- One of two long members in the frame of a bag gripper.
- It runs between two cross beams, 60 mm square, whose inner faces are 1,320 mm apart. Top and bottom should lie flush with them.
- A mounting plate, 420 mm long, is joined to its top at mid-length and carries everything. Two bridges for air cylinders also rest on top, and a cross plate hangs below near each end.
- Load: 700 N down at each end in hard braking, 480 mm beyond the mounting plate's edge.
- All joints are permanent. The frame rides on a robot, so each kilogram costs payload.
- 800 a year. No special tooling.

Flush joints with 60 mm beams call for a member 60 mm high. Square tube gives flat seats for the plates above and below, and both ends need only a square saw cut, 1,320 mm apart.

I choose 6061-T6, which welds and weighs a third of steel. With a 4 mm wall the tube has a section modulus of 15,100 mm³. At the mounting plate's edge the bending moment is 700 × 0.48 = 336 N·m, so the stress is 22 MPa. That leaves ample room for the softening beside the welds. The end sinks by about 0.8 mm. Each spine weighs some 3.1 kg.

The cross beams shut both ends. A 5 mm hole in the middle of the underside lets air escape while they are welded on.

CAD program (OpenSCAD, mm):

```openscad
// Spine. Its length runs along z, with z = 0 at mid-length, and its top faces +y.

$fn = 96;

BEAM = 60;
BEAM_WALL = 4;
BEAM_R = 5;
END_BEAM_X = 690;
SPINE_VENT = 5; // diameter
eps = 1;

module rounded_rectangle(width, height, radius) {
    offset(r = radius)
        square([width - 2 * radius, height - 2 * radius], center = true);
}

module make_box_tube(width, height, thickness, radius, length) {
    linear_extrude(height = length, center = true)
        difference() {
            rounded_rectangle(width, height, radius);
            rounded_rectangle(width - 2 * thickness, height - 2 * thickness, max(radius - thickness, 0.3));
        }
}

difference() {
    make_box_tube(BEAM, BEAM, BEAM_WALL, BEAM_R, 2 * END_BEAM_X - BEAM);

    // vent through the bottom wall
    translate([0, -BEAM / 2, 0])
        rotate([90, 0, 0])
            translate([0, 0, -BEAM_WALL - eps])
                cylinder(d = SPINE_VENT, h = BEAM_WALL + 2 * eps);
}
```
